Each side of a tank lid needs an arm that joins it to its pivot; 4,000 a year, preferably one part for both sides. With the lid shut, and measured from the tank's middle (y to the rear) and the rim's top, the lid's side runs from z = -11 to 1 and ends at y = 163, and the pivot, a 6 mm bolt shank, is at y = 174, z = 12. Between the lid's side and the fixed support there are 4 mm, of which a bronze washer takes 1 and end play 1. Washers 13 mm wide press on both faces with 600 N to brake the 1.64 kg lid, which must stop at 110° on a surface 2 mm above the rim, reaching from y = 181 to 199; all this in steam.

The room left is exactly 2 mm, so the lug is a flat piece of 2 mm 304 stainless. Laser cut without a bend, it fits left and right alike. Tumbling takes off the burrs, which would otherwise score the bronze washers.

An arm 60 mm long and 11 mm high lies along the lid's side, flush with its lower edge, and is welded there. From it the lug rises to an eye of 8 mm radius, so the 13 mm washers bear on their full width. The hole is 6.2 mm.

The stop is part of the outline: a heel of 4 mm radius, 19 mm from the pivot, which points up when the lid is shut. At 110° it has swung to 18 mm behind the pivot and 6 mm below it, and its round edge lands at z = 2, at y = 192, well inside the stop surface.

The model, in CadQuery:

```python
"""Hinge lug."""

import math

import cadquery as cq

THICK = 2
RECESS_D = 332
RECESS = 12
PIVOT_D = 6
PIVOT_PLAY = 0.2
LID_H = RECESS
LID_D = RECESS_D - 6
LID_GAP = 1  # the lid shuts on its front edge; its rear edge stays this far off the ledge, so that the hinge can't bind
LID_OPEN = 110
PIVOT_Y, PIVOT_H, EAR_R = 174, 12, 8  # fully open, the lid stands behind the tank's mouth
LUG_ARM, LUG_NECK, HEEL_REACH, HEEL_R = 60, 22, 18, 4


def tangent(c1, r1, c2, r2):
    """Ends of the line that touches two circles on its left; a radius of 0 makes a circle a point."""
    dx, dy = c2[0] - c1[0], c2[1] - c1[1]
    a = math.atan2(dy, dx) - math.acos((r1 - r2) / math.hypot(dx, dy))
    return [(c[0] + r * math.cos(a), c[1] + r * math.sin(a)) for c, r in ((c1, r1), (c2, r2))]


def lug_outline():
    """The arm lies on the lid's side, flush with its lower edge; the heel lands on the stop surface above the rim when the lid is fully open."""
    opening = math.radians(LID_OPEN)
    x, y = HEEL_REACH, THICK + HEEL_R - PIVOT_H
    ear = (PIVOT_Y, PIVOT_H)
    heel = (
        PIVOT_Y + x * math.cos(opening) - y * math.sin(opening),
        PIVOT_H + x * math.sin(opening) + y * math.cos(opening),
    )
    rear = LID_D / 2
    neck = rear - LUG_NECK

    _, ear_start = tangent((rear, 0), 0, ear, EAR_R)
    ear_end, heel_start = tangent(ear, EAR_R, heel, HEEL_R)
    heel_end, _ = tangent(heel, HEEL_R, (neck, 1), 0)

    return (
        cq.Workplane("YZ")
        .moveTo(rear - LUG_ARM, LID_GAP - LID_H)
        .lineTo(rear, LID_GAP - LID_H)
        .lineTo(rear, 0)
        .lineTo(*ear_start)
        .tangentArcPoint(ear_end, relative=False)
        .lineTo(*heel_start)
        .tangentArcPoint(heel_end, relative=False)
        .lineTo(neck, 1)
        .lineTo(neck, 0)
        .lineTo(rear - LUG_ARM, 0)
        .close()
        .moveTo(PIVOT_Y, PIVOT_H)
        .circle((PIVOT_D + PIVOT_PLAY) / 2)
    )


result = lug_outline().extrude(THICK / 2, both=True)
```
